The rear of our robot's cast base has an opening in its top, through which fitters reach the backs of the cable sockets. It needs a lid.

From the middle of the opening: it measures 126 by 704 mm, with corners of 15. Eight M6 threads stand round it, at ±76 across and at ±125 and ±368 along. Across, a rating plate begins at −95 and the casting's edge lies at +89; the base's sides stand at ±395.

The top is only 212 mm above the floor, so people will step on it. Allow 800 N, spread across the opening over 100 mm of its length. Dust and oil drips fall on it, and bare hands lift it off. We need 400 a year.

A flat plate does this job: the seat is level and nothing has to stand up from it. I cut it by laser from 2.66 mm S235, 174 by 764 mm, which laps the opening by 24 mm across and 30 mm along.

The boot decides the thickness. Over the 126 mm span, 800 N × 126/8 = 12,600 N mm. A strip 100 wide has a section modulus of 118 mm³, so it sees 107 MPa, under half of the yield strength.

Eight holes of 6.6 mm leave the M6 screws some play on the threads tapped in the casting. The corners have a radius of 10, and the upper rim a 0.5 mm chamfer, because hands hold it there. Fingers lift it by the lower rim, which is drawn sharp: that edge must be deburred by hand before coating. Powder coating keeps off rust.

CAD program (CadQuery, mm):

```python
"""Base lid. The middle of the opening is at x = 533, y = 0; x runs across it, y along it, and the lid's underside is z = 0."""

import cadquery as cq

SHEET = 2.66
EDGE_BREAK = 0.5
CLEAR = {3: 3.4, 4: 4.5, 5: 5.5, 6: 6.6, 8: 9, 10: 11, 12: 13.5, 16: 17.5, 20: 22}

BASE_LID = cq.Workplane("XY", origin=(533, 0, 0)).rect(620 - 446, 2 * 382)
BASE_LID_SCREWS = [(x, y) for x in (457, 609) for y in (-368, -125, 125, 368)]

result = (
    BASE_LID.extrude(SHEET)
    .edges("|Z")
    .fillet(10)
    .faces(">Z")
    .edges()
    .chamfer(EDGE_BREAK)
    .faces(">Z")
    .workplane(origin=(0, 0, 0))
    .pushPoints(BASE_LID_SCREWS)
    .hole(CLEAR[6])
)
```
